Each drive wheel of an indoor robot hangs on a sprung arm, which swings 5 degrees each way in a fork. The part wanted here is the axis of that swing.

- Fork: two aluminium ears, each 12 mm thick, with a gap of 44.2 mm between them and 16 H7 bores in line.
- Arm: 42 mm wide, with a flanged plastic bush of 16 mm bore and 12 mm length at each side.
- The wheel stands to one side of the arm, so the bushes press in opposite directions, with up to 1,000 N each.
- It must not creep out sideways.
- A fitter must be able to take it out from the wheel's side without a press.
- No grease; dust and some floor water.
- 40 a year.

A plain headed pin does this, in stainless steel 1.4301 and with a stainless clip. Blackened C45 would not do: without oil, blackening hardly keeps rust off, and in floor water the pin would roughen, wear its bushes and could seize in the ears, so that it no longer comes out without a press. The fork's anodising, bores included, guards its aluminium against corrosion beside the stainless steel. The shank is 15.96 mm, so it slides into the 16 H7 bores by hand and runs in the bushes without grease.

Over both ears the fork measures 44.2 + 2 x 12 = 68.2 mm. The groove for a 12 mm retaining clip starts 68.4 mm from the head, which leaves 0.2 mm of end play. The head is 22 mm across and 4 thick. The tip has a 1 mm chamfer to find the second bush.

A bush's force acts about 12 mm from the middle of its ear: 1,000 N x 12 mm over 402 mm³ is 30 MPa, low for this steel. The clip groove weakens the pin to 12 mm, but it lies outside the ear, where nothing bends it.

The model, in CadQuery:

```python
"""Pivot pin, stainless steel 1.4301."""

import cadquery as cq

ARM_T = 42
PIN_D = 16
FORK_EAR = 12
FORK_GAP = ARM_T + 2.2
CLIP_D = 12
CLIP_GROOVE = 1.35


def turned(profile):
    """A piece of revolution about z, from its radii and heights."""
    return cq.Workplane("XZ").polyline(profile).close().revolve(360, (0, 0), (0, 1))


PIN_L = FORK_GAP + 2 * FORK_EAR + 0.2  # from the head to the clip's groove
PIN_R = PIN_D / 2 - 0.02
PIN = [(0, -PIN_L - 5), (PIN_R - 1, -PIN_L - 5), (PIN_R, -PIN_L - 4), (PIN_R, 0), (11, 0), (11, 3.5), (10.5, 4), (0, 4)]

# groove for DIN 6799 12, stainless
groove = (
    cq.Workplane("XY")
    .workplane(offset=-PIN_L)
    .circle(PIN_D / 2)
    .circle(CLIP_D / 2)
    .extrude(-CLIP_GROOVE)
)

result = turned(PIN).cut(groove)
```
